- Softens the contact when a robot's shoulder or elbow creeps onto its end stop during setting up.
- It lies on the end face of a steel stop bar, 30 x 45 mm, and is met by a steel or iron stop. Most don't meet it flat, but at one 45 mm edge: the shoulder's rear stop is a rounded nose of 20 mm radius, which covers 35 mm of that edge, and the elbow's is a flat bar end, tilted by about 32°, which covers 22 mm.
- Creeping at 2°/s with full load, the arm brings about 2 J.
- If a drive pushes on at peak torque, the shoulder's stop sees 16,800 N m at a radius of 238 mm, or 71 kN. The steel behind must then hold; this part may be spoiled.
- Indoors, 5 to 40 °C, some grease.
- 1,200 a year, four in each robot.

Two joules is a small knock, and a plain rubber block takes it. Natural rubber suits it, since it springs back well. Grease attacks it in time, so the block is a cheap part to renew.

It covers the bar's whole end face, 30 x 45 mm, and is 8 mm thick. Met flat, a block of that shape has a stiffness of very roughly 2 kN/mm, and 2 J would press it in by about 1.5 mm, a fifth of its thickness. But the shoulder's rounded nose bears only on a strip at the edge, about 13 x 35 mm, and there 2 J presses it in by very roughly 4 mm, half its thickness. The elbow brings less than half as much energy, but on a smaller strip, and goes in by very roughly 5 mm. Both stop short of the steel, so the block still softens a creep.

It can't carry the drive's peak. Even spread over all 1,350 mm², 71 kN is 52 MPa, which flattens it, and then the steel carries the force.

The outline is a rectangle with 2 mm corners, so a simple steel-rule die cuts it from 8 mm sheet. Both faces stay flat, and one is glued to the bar.

The model, in build123d:

```python
"""Buffer."""

import functools
import math
from typing import NamedTuple
from build123d import *

TAP_DRILL = {3: 2.5, 4: 3.3, 5: 4.2, 6: 5, 8: 6.8, 10: 8.5, 12: 10.2, 16: 14, 20: 17.5}


class Plate(NamedTuple):
    """A flat piece: thickness, corners (x, y, radius) anticlockwise, holes (diameter, points), windows."""
    t: float
    corners: tuple
    holes: tuple = ()
    windows: tuple = ()


def box_corners(x0, x1, y0, y1, r=0):
    return ((x0, y0, r), (x1, y0, r), (x1, y1, r), (x0, y1, r))


STOP_BAR = (90, 30, 45)
BUFFER_T = 8
WAYS = {sign + name: Vector(*(value * (name == other) for other in "XYZ")) for name in "XYZ" for sign, value in (("+", 1), ("-", -1))}
SKETCH = {"X": (Plane.YZ, 1), "Y": (Plane.XZ, -1), "Z": (Plane.XY, 1)}


def seat(way, level, point=(0, 0)):
    """A place whose Z points that way, at that level of the axis; point gives the other two coordinates."""
    origin = list(point)
    origin.insert("XYZ".index(way[1]), level)
    return Plane(origin, x_dir=WAYS["+Y" if way[1] == "X" else "+X"], z_dir=WAYS[way]).location


def across(axis, level):
    """The sketch plane square to an axis, in the other two coordinates."""
    plane, sign = SKETCH[axis]
    return plane.offset(sign * level)


def circles_of(corners):
    """The circles that round the corners (x, y, radius) of an anticlockwise polygon; hollow corners get a negative radius."""
    circles = []
    for before, (x, y, r), after in zip(corners[-1:] + corners[:-1], corners, corners[1:] + corners[:1]):
        a, b = (Vector(p[0] - x, p[1] - y).normalized() for p in (before, after))
        centre = Vector(x, y) + (a + b).normalized() * (abs(r) / math.sin(math.radians(a.get_angle(b)) / 2))
        circles.append((centre.X, centre.Y, math.copysign(r, b.cross(a).Z)))
    return tuple(circles)


def belt(circles, inset=0.0):
    """The face inside a belt that runs anticlockwise round the circles (x, y, radius)."""
    circles = [(Vector(x, y), r - inset) for x, y, r in circles]
    spans = []
    for (a, ra), (b, rb) in zip(circles, circles[1:] + circles[:1]):
        out = (b - a).normalized().rotate(Axis.Z, -math.degrees(math.acos((ra - rb) / (b - a).length)))
        spans.append((a + out * ra, b + out * rb))
    edges = []
    for (_, r), (p, q), (s, t) in zip(circles, spans[-1:] + spans[:-1], spans):
        edges += [Edge.make_tangent_arc(q, q - p, s)] * bool(r) if (s - q).length > 1e-6 else []
        edges.append(Edge.make_line(s, t))
    return Face(Wire(edges))


def outline(corners):
    return belt(circles_of(tuple(corners)))


def prism(circles, axis, start, end, draft=0.0, edge=0.0, foot=0.0):
    """A belt outline carried along an axis, leaning in by the draft toward its end, with rounded edges at the end and the foot."""
    with BuildPart() as part:
        sections = [across(axis, level) * belt(circles, inset) for level, inset in ((start, 0), (end, abs(end - start) * math.tan(math.radians(draft))))]
        if draft:
            loft(sections, ruled=True)
        else:
            extrude(sections[0], amount=abs(end - start), dir=WAYS["+" + axis] * (end - start))
        for level, radius in ((end, edge), (start, foot)):
            if radius:
                fillet(part.edges().filter_by(lambda e: all(abs((e @ t).dot(WAYS["+" + axis]) - level) < 1e-4 for t in (0, 0.5, 1))), radius)
    return part.part


def block(corners, *where, **how):
    return prism(circles_of(tuple(corners)), *where, **how)


@functools.cache
def revolved(section):
    """A solid about Z from its half section: corners (r, z) or (r, z, radius), anticlockwise."""
    with BuildPart() as part:
        with BuildSketch(Plane.XZ):
            add(outline([(*p, 0)[:3] for p in section]))
        revolve(axis=Axis.Z)
    return part.part


def cutter(cut):
    """The room that a machined feature leaves, from its mouth down along -Z; this part has none."""
    r, depth = cut.d / 2, cut.depth
    if cut.kind == "face":
        return revolved(((0, 0), (r, 0), (r, depth + 1), (0, depth + 1)))
    if cut.kind == "plane":
        return block(box_corners(-r, r, -r, r), "Z", 0, depth + 1)
    if cut.kind == "bore" and cut.lead:
        return revolved(((0, -depth), (r, -depth), (r, -cut.lead[1]), (r + cut.lead[0], 0), (0, 0)))
    if cut.kind in ("tap", "ream"):
        core, floor = (TAP_DRILL[cut.d] / 2, -depth - cut.past) if cut.kind == "tap" else (r - 0.1, -depth - 1)
        return revolved(((0, floor), (core, floor), (core, -depth), (r, -depth), (r, 0), (0, 0)))
    return revolved(((0, -depth), (r, -depth), (r, 0), (0, 0)))


def machine(cuts):
    """Takes the features off the piece that is being built."""
    for cut in cuts:
        add([seat(cut.way, cut.level, point) * cutter(cut) for point in cut.points], mode=Mode.SUBTRACT)


def flat_face(plate):
    with BuildSketch() as sketch:
        add(outline(plate.corners))
        for d, points in plate.holes:
            with Locations(*points):
                Circle(d / 2, mode=Mode.SUBTRACT)
        for window in plate.windows:
            add(outline(window), mode=Mode.SUBTRACT)
    return sketch.sketch


BUFFER = Plate(BUFFER_T, box_corners(-STOP_BAR[1] / 2, STOP_BAR[1] / 2, 0, STOP_BAR[2], 2))
plate = BUFFER
cuts = ()

with BuildPart() as part:
    extrude(flat_face(plate), amount=plate.t)
    machine(cuts)

result = part.part
```
